The transformer in this outdoor housing is cooled by natural draught alone. Air passes through wall panels above and below a plain middle panel. One design must serve both places, turned over. Dimensions are from the panel's centre.

- It is held by M8 bolts at ±374 mm across and ±201.5 mm up, on posts with 690 mm clear between them.
- Towards the middle panel it ends at 341.5 mm. That panel's edge is folded 22 mm inward, and a rubber strip seals the two against each other.
- A filter frame goes on outside, 14.5 mm off centre towards the middle panel. Its window is 432 × 492 mm, and two 4.8 mm tapping screws hold it 270 mm above and below its own middle.
- Air: 0.093 kg/s for each panel, with as little resistance as possible.
- No opening may be wider than 12.5 mm.
- Rain that comes through the panel is caught by a baffle, 660 mm wide and 90 mm deep, which is spot welded on inside, behind the filter frame's window. It leads the water out again through the panel's openings, and leaves the air 0.21 m².
- Quantity: 480 a year, twelve for each housing.

With no fan, the open area matters most. The panel has 198 slots of 68 × 12 mm, just under the 12.5 mm limit, in a field of 428 × 492 that fills the filter frame's window. That is 0.162 m², so the air moves at only 0.093/(1.1 × 0.162) = 0.5 m/s. Webs of 3 and 4 mm remain between the slots.

The same slot comes 198 times in each of 480 panels a year, so a turret punch makes them, and a press brake folds the edge. The sheet is 2 mm DC01, powder coated.

The edge towards the middle panel is folded 22 mm inward, to give the rubber strip a face instead of a 2 mm edge. The fold is 680 long and clears the posts by 5 mm at each end. Two 3.8 mm holes take the tapping screws.

The model, in build123d:

```python
"""Vent panel. The upper panel; turned over, the lower one."""

from itertools import pairwise
from build123d import *

HEIGHT = 2290
ROOM = 2600  # the transformer's share of the length
SKIN = 2
SHEET = 3
SKID_H = 260
FLOOR, EAVES = SKID_H + SHEET, SKID_H + HEIGHT - SHEET
WALL_H = EAVES - FLOOR
MULLION_W = 180
PANEL_PITCH, MID_PANEL_H, PANEL_GAP, PANEL_FOLD = 870, 912, 2, 22
BOLT_IN = 56
BOLT_EDGE = 14
BOLT_END = 140
OUTER_PANEL_H = (WALL_H - MID_PANEL_H - 3 * PANEL_GAP) / 2
OUTER_PANEL_OFF = (MID_PANEL_H + OUTER_PANEL_H) / 2 + PANEL_GAP
PANEL_Y = [ROOM / 2 + k * PANEL_PITCH for k in (-1, 0, 1)]
SIDE_BOLT_X = PANEL_Y[0] - BOLT_IN
OUTER_BOLT_Y = OUTER_PANEL_H / 2 - BOLT_END
SIDE_RAIL_L = PANEL_PITCH - MULLION_W
FOLD_L = SIDE_RAIL_L - 10
VENT_UP = 785  # from the middle of the wall
VENT_OFF = VENT_UP - OUTER_PANEL_OFF  # from the middle of its panel
VENT_SCREW_Y, VENT_PILOT = 270, 3.8
SLOT_L, SLOT_W, SLOT_PITCH, SLOT_COUNT = 68, 12, (72, 15), (6, 33)  # 0.16 m2 behind each screen or filter
CLEAR = {5: 5.5, 6: 6.6, 8: 9, 10: 11, 12: 13.5, 16: 17.5, 20: 22}  # clearance holes
Y = Vector(0, 1, 0)
Z = Vector(0, 0, 1)
UP = (Align.CENTER, Align.CENTER, Align.MIN)
BOTH = (-1, 1)


def corners(width, height, centre=(0, 0)):
    return [(centre[0] + i * width / 2, centre[1] + j * height / 2) for i in BOTH for j in BOTH]


def pierce(d, *points):
    """Holes right through, along z."""
    with Locations(*points):
        Hole(d / 2)


def window(width, height, centre=(0, 0), reach=60):
    """A rectangular opening along z."""
    with Locations(centre):
        Box(width, height, reach, mode=Mode.SUBTRACT)


def outline(points, plane=Plane.XY):
    with BuildSketch(plane) as sketch:
        with BuildLine():
            Polyline(*points, close=True)
        make_face()
    return sketch.sketch


def bent(plane, line, t, radii=None):
    """The section of bent sheet along a middle line; the inside radius is t unless given."""
    points = [Vector(*p) for p in line]
    ways = [(b - a).normalized() for a, b in pairwise(points)]
    normals = [Vector(-w.Y, w.X) * (t / 2) for w in ways]
    mitres = [normals[0], *((m + n) / (1 + a.dot(b)) for (m, n), (a, b) in zip(pairwise(normals), pairwise(ways))), normals[-1]]
    with BuildSketch(plane) as sketch:
        with BuildLine():
            Polyline(*(p + m for p, m in zip(points, mitres)), *(p - m for p, m in zip(points[::-1], mitres[::-1])), close=True)
        make_face()
        for point, mitre, (a, b), radius in zip(points[1:], mitres[1:], pairwise(ways), radii or [t] * len(ways)):
            inside = mitre if a.cross(b).Z > 0 else -mitre
            fillet(sketch.vertices().sort_by_distance(point + inside)[0], radius)
            fillet(sketch.vertices().sort_by_distance(point - inside)[0], radius + t)
    return sketch.sketch


def flange(way, reach, length, depth, t, closed=False):
    """Folds an edge of a sheet (z = 0 to t) down; reach and depth are outside sizes. A closed one widens to meet its neighbours."""
    plane = Plane(way * reach, x_dir=way, z_dir=way.cross(Z))
    extrude(bent(plane, [(-3 * t, t / 2), (-t / 2, t / 2), (-t / 2, t - depth)], t), length / 2, both=True)
    if closed:
        extrude(outline([(-t, -1.5 * t), (0, -1.5 * t), (0, t - depth), (-t, t - depth)], plane), length / 2 + t - 0.3, both=True)


VENT_PANEL_BOLTS = corners(2 * SIDE_BOLT_X, 2 * OUTER_BOLT_Y)
VENT_SCREWS = [(0, VENT_OFF + end * VENT_SCREW_Y) for end in BOTH]


def side_sheet(height, seams, bolts):
    """A side panel, folded inward between the posts at each seam."""
    Box(2 * (SIDE_BOLT_X + BOLT_EDGE), height, SKIN, align=UP)
    for end in seams:
        window(FOLD_L + 2 * SKIN, 5 * SKIN, (0, end * height / 2))  # bend reliefs
        flange(Y * end, height / 2, FOLD_L, PANEL_FOLD, SKIN)
    pierce(CLEAR[8], *bolts)


with BuildPart() as part:
    side_sheet(OUTER_PANEL_H, [-1], VENT_PANEL_BOLTS)
    pierce(VENT_PILOT, *VENT_SCREWS)
    with BuildSketch(), Locations((0, VENT_OFF)), GridLocations(*SLOT_PITCH, *SLOT_COUNT):
        Rectangle(SLOT_L, SLOT_W)
    extrude(amount=SKIN, mode=Mode.SUBTRACT)

result = part.part
```
